On a three-wheeled platform vehicle, the raised neck that holds the front wheel lands on two short lengthwise members, one each side, 80 a year in all. Each one fills the 330 mm between the rear face of the nose member and the front face of a cross member, both 80 mm high with level tops, and the foot of a 40 mm wide neck tube, sloping at 35°, is welded on its top, centred 244 mm behind the nose member. On a bump that foot presses down with 9.2 kN; the place is wet and muddy.

The load sits close to the rear support, so bending is modest: 9.2 kN × 244 × 86/330 mm = 0.58 kN m. An 80 × 40 × 3 mm tube on edge has about 13.1 cm³ and sees 45 MPa in S355.

The section follows from the joints. Its 80 mm height meets both neighbours over their full faces, and its 40 mm width puts its side walls directly under those of the neck tube. The load then passes from wall to wall and doesn't dent the top.

The piece is sawn square to 330 mm. Both ends are closed by welding, so two 11 mm holes in the lower wall, 22 mm from each end, let zinc in and out of the bath and drain water afterwards.

The model, in FreeCAD:

```python
"""Neck sill. It is drawn along Z, from the nose member's rear face at z = 0; +X is up on the vehicle."""

import FreeCAD as App
import Part
from FreeCAD import Vector

X = Vector(1, 0, 0)

RHS_80_40 = (80, 40, 3, 6)
VENT_D = 11  # vents and drains for the zinc bath
NOSE_Y = -1810
NECK_CROSS_Y = -1420


def rounded_bar(deep, wide, r, length):
    bar = Part.makeBox(deep, wide, length, Vector(-deep / 2, -wide / 2, 0))
    return bar.makeFillet(r, [e for e in bar.Edges if e.BoundBox.ZLength > length / 2])


def holes(shape, starts, way, d, depth):
    for p in starts:
        shape = shape.cut(Part.makeCylinder(d / 2, depth, Vector(*p), way))
    return shape


def tube(section, length, vents=False):
    """A length of hollow section along Z, its depth along X."""
    deep, wide, wall, r = section
    outer = rounded_bar(deep, wide, r, length)
    inner = rounded_bar(deep - 2 * wall, wide - 2 * wall, r - wall, length)
    shape = outer.cut(inner)
    if vents:
        shape = holes(shape, [(0, 0, z) for z in (22, length - 22)], -X, VENT_D, deep)
    return shape


def make_neck_sill():
    return tube(RHS_80_40, NECK_CROSS_Y - 20 - NOSE_Y - 40, vents=True)


result = make_neck_sill()
Part.show(result)
```
